A belt tensioner's M5 stud comes out of the front of a beam, and this part closes the beam there and takes the nut's thrust. The beam's end face is 45 mm wide and 23.5 mm high, with its upper corners rounded to 3 mm. Taking the stud's axis as datum, 13.5 mm above the face's lower edge, there are M3 threads 18 mm to each side, and the opening to be bridged is 28.4 mm wide. The nut presses through a 10 mm washer with up to 335 N when the drive stalls. Hands pass here during service. Yearly need: 200.

The nut pushes this plate against the beam, so its screws only keep it in place, and bending over the opening sets the thickness. At 4 mm, with the 5.5 mm stud hole taken off the height, the stress is 335 x 28.4/4 / 48 = 50 MPa. That is under a fifth of the yield of 6061.

The outline stays within the beam's end face, with 3 mm radii at all four corners. The stud's hole lies 1.75 mm above mid-height, to match the axis. Two M3 countersinks, 36 mm apart, keep the screw heads flush beside the nut. The front edges have a 0.8 mm chamfer for the hands that work there.

It is milled from plate, with every hole and the chamfer cut from the front.

CAD program (build123d, mm):

```python
"""End plate."""

from build123d import *

CLEAR = {2: 2.4, 3: 3.4, 4: 4.5, 5: 5.5}
SUNK_HEAD = {3: 6.72}  # ISO 10642
HOUSING_H = 23.5
HOUSING_W = 45
HOUSING_R = 3
AXIS_H = 13.5
END_T, END_SCREW_Y, END_EDGE = 4, 18, 0.8


def end_outline():
    with BuildSketch(mode=Mode.PRIVATE) as outline:
        with Locations((0, HOUSING_H / 2 - AXIS_H)):
            RectangleRounded(HOUSING_W, HOUSING_H, HOUSING_R)
    return outline.sketch


with BuildPart() as plate:
    extrude(end_outline(), END_T)
    chamfer(plate.edges().group_by(Axis.Z)[-1], END_EDGE)
    Hole(CLEAR[5] / 2)
    with Locations(*[(s * END_SCREW_Y, 0, END_T) for s in (-1, 1)]):
        CounterSinkHole(CLEAR[3] / 2, SUNK_HEAD[3] / 2, counter_sink_angle=90)

result = plate.part
```
